Four of these carry the corners of a welding bench. All four should be the same piece. Measure z from the corner plate beneath.

- Corner plate at z = 0 and the 6 mm steel top at z = 804, both welded on.
- Rails 40 mm wide and 60 high meet it from two sides, flush with the bench's outside, at z 0 to 60 and 744 to 804; welded too.
- Sheet panels close both outer faces. Their M6 rivet nuts need 9 mm holes at z = 64 and z = 740, centred 66 mm from the bench's outer corner on each face.
- In the worst case one corner carries the bench's whole 2,000 N. Allow a 500 N shove at the top when the bench is rolled.
- Spatter and knocks; it is powder-coated after welding.
- 1,200 a year.

It is a length of square tube, 80 × 80 × 3 mm, sawn to 804 mm and drilled. The panels set the width: a 9 mm hole centred 66 mm from the corner reaches to 70.5 mm, so a 70 mm tube is too narrow. On 80 mm the hole sits on the flat, clear of the rounded edge.

Strength is no issue. The full 2,000 N on 901 mm² is 2.2 MPa. The shove, taken as if the leg stood alone, gives 500 × 804 / 22,000 = 18 MPa. The 3 mm wall is there for welding and for a firm grip of the rivet nuts.

The two outer faces have the same holes, at the same distance from their common edge. Turned by 90° from corner to corner, one piece fits all four places. The four holes let hot air out during welding, so no separate vent is drilled. S235 welds without preparation.

The model, in CadQuery:

```python
"""Bench leg. It stands on z = 0 with its axis at x = y = 0; the bench's outer corner is at x = y = 40."""

import cadquery as cq


def tube(size, wall, length):
    outer = cq.Workplane("XY").rect(*size).extrude(length).edges("|Z").fillet(2 * wall)
    inner = cq.Workplane("XY").rect(size[0] - 2 * wall, size[1] - 2 * wall).extrude(length).edges("|Z").fillet(wall)
    return outer.cut(inner)


BENCH_HEIGHT = 920
BENCH_TOP = 6
BENCH_UNDER = 110
BENCH_LEG = ((80, 80), 3)
LEG_LENGTH = BENCH_HEIGHT - BENCH_TOP - BENCH_UNDER
PANEL_HEIGHT = 712
PANEL_MARGIN = 48
PANEL_EDGE = 18
PANEL_LEVELS = [LEG_LENGTH / 2 + side * (PANEL_HEIGHT / 2 - PANEL_EDGE) for side in (-1, 1)]
LEG_HALF = BENCH_LEG[0][0] / 2
RIVET_NUT = (6, 9, 11)  # thread, outside diameter and length; the holes take the diameter


def make_bench_leg():
    wall = BENCH_LEG[1]
    centres = [(LEG_HALF - PANEL_MARGIN - PANEL_EDGE, z) for z in PANEL_LEVELS]
    x_holes = (
        cq.Workplane("YZ", origin=(LEG_HALF, 0, 0))
        .pushPoints(centres)
        .circle(RIVET_NUT[1] / 2)
        .extrude(-wall)
    )
    y_holes = (
        cq.Workplane("XZ", origin=(0, LEG_HALF, 0))
        .pushPoints(centres)
        .circle(RIVET_NUT[1] / 2)
        .extrude(wall)
    )
    return tube(*BENCH_LEG, LEG_LENGTH).cut(x_holes).cut(y_holes)


result = make_bench_leg()
```
